Six swivel casters carry a 350 kg factory robot, and each needs a firm seat under a thin-walled frame tube.

- Frame: welded steel tube with a 3 mm wall, 100 mm wide at the narrowest, outer corner radius 6 mm. Its underside is 90 mm above the floor.
- Caster: 80 mm high overall, with a 3 mm top plate 70 mm square. Four 9 mm holes on a 52 × 52 mm pattern take M8 screws from below.
- Load: up to 2.3 kN on one caster on an uneven floor. The wheel trails its swivel by 25 mm.
- A caster must be replaceable without reaching inside the tube.
- 30 a year.

The heights leave 10 mm between caster and tube, so the pad is 10 mm S235 plate, laser-cut and welded on. The tube's 3 mm wall would hold little more than two turns of an M8 thread. The pad gives the screws 9 mm when they are 12 mm long and pass the caster's 3 mm plate, and they come out from below.

The trailing wheel tips the caster with 2,300 × 0.025 = 58 N m. Over 52 mm that is 1.1 kN, or about 550 N on each of two screws, which is little for M8.

I make the pad 78 mm square. It reaches 4 mm past the caster's plate all round, and on the narrowest tube it leaves 5 mm of flat on each side for the fillet weld before the corner radius starts. The corners are rounded to 5 mm. The laser cuts the outline; the four holes are drilled and tapped.

The model, in FreeCAD:

```python
"""Caster pad."""

import FreeCAD as App
import Part
from FreeCAD import Vector


def grid(us, vs):
    return [(u, v) for u in us for v in vs]


def both(half, middle=0):
    return (middle - half, middle + half)


PAD_T = 10
CASTER_HOLES = grid(both(26), both(26))

pad = Part.makeBox(78, 78, PAD_T, Vector(-39, -39, 0))
corners = [e for e in pad.Edges if e.BoundBox.ZLength > PAD_T / 2]
pad = pad.makeFillet(5, corners)

holes = [Part.makeCylinder(8 / 2, PAD_T, Vector(x, y, 0)) for x, y in CASTER_HOLES]
pad = pad.cut(holes)

result = pad
Part.show(result)
```
